A humanoid's left shoulder bracket joins the pitch drive's output to the roll drive, each with 61 N m at peak; make 1,000 a year. The pitch output's 30 mm hub stands 1.2 mm out of its collar, with four M4 threads and a 5 mm dowel on 10.5 mm radius, 30° forward of the top, midway between screws, and a 3 mm cable in a 10 mm bush. From the hub's face the roll axis lies 47 mm outboard and 24 mm down; its 67 mm drive seats 21.5 mm forward, facing ahead, with a 50 mm nose, six M3 threads and a 3 mm dowel on 30.75 mm radius, 40° outboard of the bottom and again midway; covers leave 35.1 mm radius there and share a 2.9 mm screw 13 mm outboard and 25 mm up, between bosses 8 mm apart; the arm's cheek starts 27 mm forward and has a 67.5 mm recess to 28.8 mm.

The drive fills 33.5 mm of the 35.1 mm radius, so almost no metal fits beside it. That rules out a casting; I mill the bracket from a 7075 block in three set-ups.

The roll drive hangs behind a plate 4.5 mm thick, raised to 5.5 mm under its six screws, where the cheek's recess gives room. At peak torque they share 60.7 / 0.03075 = 2.0 kN, about 330 N each.

A foot 34 mm wide, 6 mm thick under the screws, sits on the pitch output. From it a web runs out behind the plate and on round the drive as a cup, 7.6 mm deep with 1.25 mm of wall. With the plate, the web makes a section 12.1 mm deep. The cup stiffens the plate all round its edge, not only on the foot's side.

Both dowel holes follow the drives' given angles. An 8 mm thick lug on top holds the covers' screw.

CAD program (build123d, mm):

```python
"""Left shoulder bracket. The origin is on the pitch axis, 7 mm outboard of the hub's face; x runs outboard, y to the rear and z up."""

import math
from functools import cache
from types import SimpleNamespace as Sizes
from build123d import *

ROLL_OUT, ROLL_DOWN = 40, 24  # the roll axis, along and below the pitch axis
RANGE = Sizes(waist=(-150, 150), pitch=(-180, 120), roll=(-13, 142), yaw=(-110, 110), elbow=(-56, 125), wrist=(-110, 110), nod=(-36, 36), turn=(-115, 115), jaw=(0, 45))
LEFT = 1
LEAD_IN, HUB_LEAD_IN = 0.4, 0.3
CLEAR = {2: 2.4, 2.2: 2.5, 2.9: 3.3, 2.5: 2.9, 3: 3.4, 4: 4.5, 6: 6.6}
LARGE_CUTTER = 6.6


def sin(angle):
    return math.sin(math.radians(angle))


def cos(angle):
    return math.cos(math.radians(angle))


def tan(angle):
    return math.tan(math.radians(angle))


def polar(r, angle):
    return r * cos(angle), r * sin(angle)


def outline(points, ease=0):
    """A closed polygon; ease rounds each corner over that length, or over two fifths of a short side."""
    if not ease:
        return Wire.make_polygon(points)
    corners = [Vector(p) for p in points]
    bends = [[b + (a - b) * min(ease / (a - b).length, 0.4), b, b + (c - b) * min(ease / (c - b).length, 0.4)] for a, b, c in zip(corners[-1:] + corners, corners, corners[1:] + corners[:1])]
    return Wire([edge for bend, following in zip(bends, bends[1:] + bends[:1]) for edge in (Edge.make_bezier(*bend), Edge.make_line(bend[2], following[0]))])


def oblong(u0, u1, v0, v1):
    return [(u0, v0), (u1, v0), (u1, v1), (u0, v1)]


def rod(start, end, d, end_d=None):
    """A cylinder or cone from one point to another."""
    way = Vector(end) - Vector(start)
    plane = Plane(start, z_dir=way)
    return Solid.make_cone(d / 2, end_d / 2, way.length, plane) if end_d else Solid.make_cylinder(d / 2, way.length, plane)


FRONT = Plane.XZ  # sketches in x and z; offsets run toward the front


def milled(sketch, radius):
    """A sketch with the radius that the cutter leaves in each inside corner of its outline."""
    face = sketch.faces()[0]
    corners = [v for v in face.outer_wire().vertices() if sum(face.is_inside(Vector(v) + Vector(polar(0.2, a))) for a in range(5, 360, 10)) > 19]
    return face.fillet_2d(radius, corners)


def sided(part, side):
    return part if side == LEFT else Part([part.mirror(Plane.YZ)])


def along(foot, pull, start, end, d, taper=0.0):
    """A pin or boss along the pull; it has its diameter at the start and widens by the taper."""
    a, b = (Vector(foot) + Vector(pull) * h for h in (start, end))
    return rod(a, b, d, d + 2 * abs(end - start) * tan(taper) if taper else None)


BEARING_FRONT = 5.5
OUTPUT_FACE = 9
PILOT = 1.2
LINK_FACE = OUTPUT_FACE - PILOT
PARTITION = 1.2
FLOAT = 0.15
WASHER_T = 0.3
BOARD_T = 1.2
BOARD_ROOM = 2.3
SLIP = 0.04
PIN_PLAY = 0.02
CORNERS = (45, 135, 225, 315)
HUB_DOWEL = 90
CASE_DOWEL = 270


def drive_size(**given):
    """A drive's sizes, with the levels along its axis that follow from them."""
    s = Sizes(**given)
    s.stage = 1 + s.ring_teeth / s.sun_teeth
    s.orbit = s.module * (s.sun_teeth + s.planet_teeth) / 2
    s.nose_d = s.bearing_od + 4
    s.mount_r = (s.od + s.ring_od) / 4
    s.cover_r = s.od / 2 - 1.9
    s.disc_r = s.orbit + s.pin / 2 + 0.9
    s.sun_length = s.face + s.plate + 0.2
    s.bearing_back = BEARING_FRONT - s.bearing_width
    s.cap_back = s.bearing_back - s.step
    s.front = s.bearing_back - 3 * s.step
    s.carrier_back = s.bearing_back - 0.4 - s.disc
    s.plate_front = s.carrier_back - s.face - 2 * FLOAT - WASHER_T
    s.plate_back = s.plate_front - s.plate
    s.floor = s.plate_back - s.face - 2 * FLOAT - WASHER_T
    s.stack_front = s.floor - PARTITION - 0.8 - s.coil
    s.stack_back = s.stack_front - s.stack
    s.back = s.stack_back - s.coil - BOARD_ROOM - BOARD_T
    s.rotor_bearings = (s.stack_front + s.stack_back) / 2 + s.rotor_bearing[1]
    s.code_back = s.back + BOARD_T + s.code_gap
    s.board_d = s.stator - 3
    s.sun_bore = round(s.tube[0] + 0.44, 1)
    s.sun_root = s.module * (s.sun_teeth - 2.5)
    return s


ARM_DRIVE = dict(slots=18, poles=20, sun_teeth=18, planet_teeth=33, ring_teeth=84, bearing="crossed roller bearing", bearing_width=8, step=1, rotor_bearing=(19, 5), mount=3, case_dowel=3, dowel_out=4,
                 code_ring=(26, 34, 2.5), code_gap=1.8, rotor_sensor=17.5, output_sensor=8.8, plug_slot=18.4, plug_from=10.5, plug_r=19.5, phase_pin=(2, 3))
LARGE = drive_size(**ARM_DRIVE, name="Large", od=67, stator=60, stack=15, coil=4.5, gap_d=43, gap=0.6, rotor_bore=33, torque=0.75, peak=2.1, rpm=6000, grams=(172, 73),
                   module=0.6, face=6, ring_od=56, plate=3.8, disc=5.2, lug_r=21, pin=5, bush=(7, 5), pin_lengths=(11.5, 9.5), pin_sunk=5.6, tube=(6, 5.5),
                   hub=30, bearing_od=46, bearing_grams=(30, 22), mounts=(0, 60, 120, 180, 240, 300), tacks=(30, 210), bolt=4, bolt_r=10.5, dowel=(5, 10), board_screws=49.5, phase=polar(25.5, 50))


def section(corners):
    """The sketch that a turned piece is revolved from. Corners are (r, z); a third number chamfers one, or rounds it if negative."""
    runs = []
    for k, (r, z, *edge) in enumerate(corners):
        here = Vector(r, z)
        runs.append([here + (Vector(other[:2]) - here).normalized() * abs(edge[0]) for other in (corners[k - 1], corners[(k + 1) % len(corners)])] if edge else [here])
    edges = []
    for corner, run, following in zip(corners, runs, runs[1:] + runs[:1]):
        if len(run) > 1:
            edges.append(Edge.make_tangent_arc(run[0], Vector(corner[:2]) - run[0], run[1]) if corner[2] < 0 else Edge.make_line(*run))
        if (run[-1] - following[0]).length > 1e-6:
            edges.append(Edge.make_line(run[-1], following[0]))
    return Plane.XZ * Face(Wire(edges))


def ring_of(radius, angles, z=0, turned=False):
    """Places on a circle; turned ones look down."""
    return [Pos(*polar(radius, a), z) * Rot(X=180 * turned) for a in angles]


def drive_frame(origin, out, up, side=LEFT):
    """Where a drive sits in a link: its output points out, and its cable groove up."""
    origin, out, up = (Vector(side * x, y, z) for x, y, z in (origin, out, up))
    return Location(Plane(origin, x_dir=up.cross(out), z_dir=out))


def led_in(d, low, mouth, high, edge):
    """A bore from low to high, with a lead-in where it starts in a face at mouth."""
    return Solid.revolve(section([(0, low), (d / 2 + edge, low), (d / 2 + edge, mouth), (d / 2, mouth + edge), (d / 2, high), (0, high)]), 360, Axis.Z)


def seat_cuts(s, thickness, sunk=0, faced=False):
    """What is machined where a drive's housing is screwed on: pilot bore, screw holes and dowel hole, and in a casting both faces."""
    holes = [*((p, CLEAR[s.mount]) for p in ring_of(s.mount_r, s.mounts)), *((p, s.case_dowel + PIN_PLAY) for p in ring_of(s.mount_r, [CASE_DOWEL]))]
    cuts = [led_in(s.nose_d, -3, 0, thickness + 3, LEAD_IN), *(p * rod((0, 0, 0), (0, 0, thickness + 3), d) for p, d in holes)]
    cuts += [p * rod((0, 0, 0), (0, 0, sunk + 1), SCREW_HEADS["ISO4762"][s.mount][0] + 0.5) for p in ring_of(s.mount_r, s.mounts, thickness - sunk) if sunk]
    return cuts + [rod((0, 0, z), (0, 0, z + 3), s.od + 1.6) for z in (-3, thickness) if faced]


def hub_cuts(s, thickness, bore):
    """What is machined where a link is bolted to a drive's output: pilot, the cable's bore, screw holes and dowel hole."""
    holes = [(Pos(), bore), *((p, CLEAR[s.bolt]) for p in ring_of(s.bolt_r, CORNERS)), *((p, s.dowel[0] + PIN_PLAY) for p in ring_of(s.bolt_r, [HUB_DOWEL]))]
    return [led_in(s.hub + SLIP, LINK_FACE - 1, LINK_FACE, OUTPUT_FACE, HUB_LEAD_IN), *(p * rod((0, 0, LINK_FACE), (0, 0, OUTPUT_FACE + thickness + 0.5), d) for p, d in holes)]


SCREW_HEADS = {"ISO4762": {2: (3.8, 2, 1.5), 2.5: (4.5, 2.5, 2), 3: (5.5, 3, 2.5), 4: (7, 4, 3)},
               "ISO7380": {3: (5.7, 1.65, 2), 4: (7.6, 2.2, 2.5)}, "ISO7045": {2: (4, 1.6, 1.6)}, "TAPPING": {2.2: (4.2, 1.8, 1.6), 2.9: (5.5, 2.4, 2.2)}}
PITCH_SEAT = ((-16, 0, 0), (1, 0, 0), (0, 0, 1))
ROLL_Y, BRACKET_T, FOOT_T, FOOT_HALF, BRACKET_R = -21.5, 4.5, 6, 17, 34.9
ROLL_RING_D, ROLL_RING_T = 67.2, 5.5  # under the roll drive's screws the plate is thicker, inside the cheek's rim
ROLL_GROOVE = 40  # the drive's cable groove lies so far inboard of the top
ROLL_SEAT = ((ROLL_OUT, ROLL_Y, -ROLL_DOWN), (0, -1, 0), (-sin(ROLL_GROOVE), 0, cos(ROLL_GROOVE)))
LUG, LUG_HALF = (6, 25), 4
PITCH_MIDDLE = sum(RANGE.pitch) / 2
PITCH_HUB = (*PITCH_SEAT[:2], (0, sin(PITCH_MIDDLE), cos(PITCH_MIDDLE)))  # turned, so that the range lies evenly between the drive's stops
WEB_Y, WEB_ENDS, WEB_BLEND = (-22.9, -13.9), (80, 188), 15  # the web from the foot to the plate; the angles at which its roof and its keel meet the cup; the keel's radius there
CUP_D, CUP_ROOT = LARGE.od + 0.3, 0.381  # the web runs on as a cup all round the roll drive: its bore, and the cutter's radius at its floor


def bracket_levels():
    """The bracket's sketches in x and z: the plate that holds the roll drive, the foot on the pitch drive, the lug for the covers, and the web with the cup's outside."""
    face, back = PITCH_SEAT[0][0] + LINK_FACE, PITCH_SEAT[0][0] + OUTPUT_FACE + FOOT_T
    with BuildSketch() as plate:
        with Locations((ROLL_OUT, -ROLL_DOWN)):
            Circle(BRACKET_R)
        Polygon(*oblong(face, 7.5, -FOOT_HALF, FOOT_HALF), align=None)
    rib = Face(outline([(face, -FOOT_HALF), (back, -FOOT_HALF), (back, FOOT_HALF + 2), (LUG[0] + 4, LUG[1] - 4), (LUG[0] + 4, LUG[1] + 4), (face, LUG[1] + 4)]))
    roof, outer, keel = (Vector(ROLL_OUT, -ROLL_DOWN) + polar(BRACKET_R, a) for a in (WEB_ENDS[0], 0, WEB_ENDS[1]))
    with BuildSketch() as web:
        with BuildLine():
            ThreePointArc(keel, outer, roof)
            Polyline(roof, (roof.X - (FOOT_HALF - roof.Y) * tan(WEB_ENDS[0]), FOOT_HALF), (face, FOOT_HALF), (face, -FOOT_HALF), (back + 0.5, -FOOT_HALF), keel)
        make_face()
        for corner, radius in ((keel, WEB_BLEND), ((back, -FOOT_HALF), LARGE_CUTTER)):
            fillet(web.vertices().sort_by_distance(corner)[0], radius)
    return milled(plate.sketch, LARGE_CUTTER), Face(outline(oblong(face, back, -FOOT_HALF, FOOT_HALF))), milled(rib, LARGE_CUTTER), web.sketch


@cache
def shoulder_bracket():
    plate, foot, lug, web = bracket_levels()
    with BuildPart() as bracket:
        extrude(FRONT.offset(-ROLL_Y) * plate, BRACKET_T, dir=(0, -1, 0))
        extrude(FRONT.offset(-ROLL_Y) * foot, FOOT_HALF - ROLL_Y, dir=(0, 1, 0))
        extrude(FRONT.offset(-ROLL_Y) * (lug & plate), LUG_HALF - ROLL_Y, dir=(0, 1, 0))
        extrude(FRONT.offset(LUG_HALF) * lug, 2 * LUG_HALF, dir=(0, 1, 0))
        extrude(FRONT.offset(-WEB_Y[0]) * web, WEB_Y[1] - WEB_Y[0], dir=(0, 1, 0))
        add(along(*ROLL_SEAT[:2], 0, ROLL_RING_T, ROLL_RING_D))
        cup = Solid.revolve(section([(0, 0), (CUP_D / 2, 0, -CUP_ROOT), (CUP_D / 2, ROLL_Y - WEB_Y[1]), (0, ROLL_Y - WEB_Y[1])]), 360, Axis.Z)
        add(along((LUG[0], 0, LUG[1]), (0, 1, 0), -LUG_HALF, LUG_HALF, CLEAR[2.9]), mode=Mode.SUBTRACT)
        add([drive_frame(*ROLL_SEAT) * cut for cut in (cup, *seat_cuts(LARGE, ROLL_RING_T))], mode=Mode.SUBTRACT)
        add([drive_frame(*PITCH_HUB) * cut for cut in hub_cuts(LARGE, FOOT_T, 10)], mode=Mode.SUBTRACT)
    return bracket.part


side = LEFT

result = sided(shoulder_bracket(), side)
```
